Two terminal posts in a potted relay each need a 25 A connection to a triac leg beside them, along the top face of a circuit board. Measured from the post's axis, the leg of 1.3 x 0.6 mm, wide in x, comes up at (1.7, -7.3) mm on the left side of the relay and at (-1.7, -7.3) on the right; the post brings a 5 mm knurled spigot and an 8 mm shoulder. Live copper of another circuit begins at y = -10.8 and extends towards +x, from x = 4.85 on the left and from x = 1.45 on the right, with its corner rounded to 1.5 mm, and needs 3 mm of distance through the resin. The yearly need is 100,000 for both sides together.

Post and leg on one side mirror those on the other, so a flat part without bends can serve both: the second is simply turned over. That means one die for all 100,000.

It is blanked from 1 mm copper strip and tinned for soldering. An 8 mm round end carries the post's shoulder, with a 4.9 mm hole that grips the 5 mm knurl. The other end is a rounded ear of 4.6 x 3 mm, and straight tangents join the two. At the ear's 4.6 mm width the current density is 25 / 4.6 = 5.4 A/mm², acceptable over so short a path.

The slot for the leg is 2.6 x 1 mm. It leaves 0.55 mm at each side of the leg in x, where the leg's corners come nearest the slot's round ends, and 0.2 mm in y for placing error and solder, with 1 mm of copper around it. The ear's round ends help to keep the neighbouring copper more than 3 mm away.

The part in OpenSCAD (millimetres):

```openscad
// Output link. From an output post to main terminal 2 of its triac; the second copy is turned over.

$fn = 96;

LEG_SLOT = [2.6, 1];
OUTPUT_X = 13.7;
OUTPUT_Y = 20.8;
KNURL_GRIP = 0.1;  // of the link's hole on the post's knurled spigot, in diameter
LINK_T = 1;
LINK_W = 8;
LINK_WEB = 1;
EAR_X = LEG_SLOT[0] / 2 + LINK_WEB;
EAR_R = LEG_SLOT[1] / 2 + LINK_WEB;
SPIGOT_D = 5;
TRIAC_X = 12;
TRIAC_Y = 5.5;
MT2 = [0, 8];  // main terminal 2, from the triac's origin
MT2_AT = [TRIAC_X, TRIAC_Y] + MT2;
eps = 0.01;

leg = MT2_AT - [OUTPUT_X, OUTPUT_Y];

// A slot along x with round ends, by its overall size.
module slot(length, width) {
    hull()
        for (side = [-1, 1])
            translate([side * (length - width) / 2, 0])
                circle(d = width);
}

module blank() {
    hull() {
        circle(d = LINK_W);
        translate([-leg[0], leg[1]])
            slot(2 * EAR_X, 2 * EAR_R);
    }
}

// A link with its post at the origin and a slot for each leg.
module link(legs) {
    difference() {
        linear_extrude(LINK_T)
            children();
        translate([0, 0, -eps])
            linear_extrude(LINK_T + 2 * eps) {
                circle(d = SPIGOT_D - KNURL_GRIP);
                for (at = legs)
                    translate(at)
                        slot(LEG_SLOT[0], LEG_SLOT[1]);
            }
    }
}

link([[-leg[0], leg[1]]])
    blank();
```
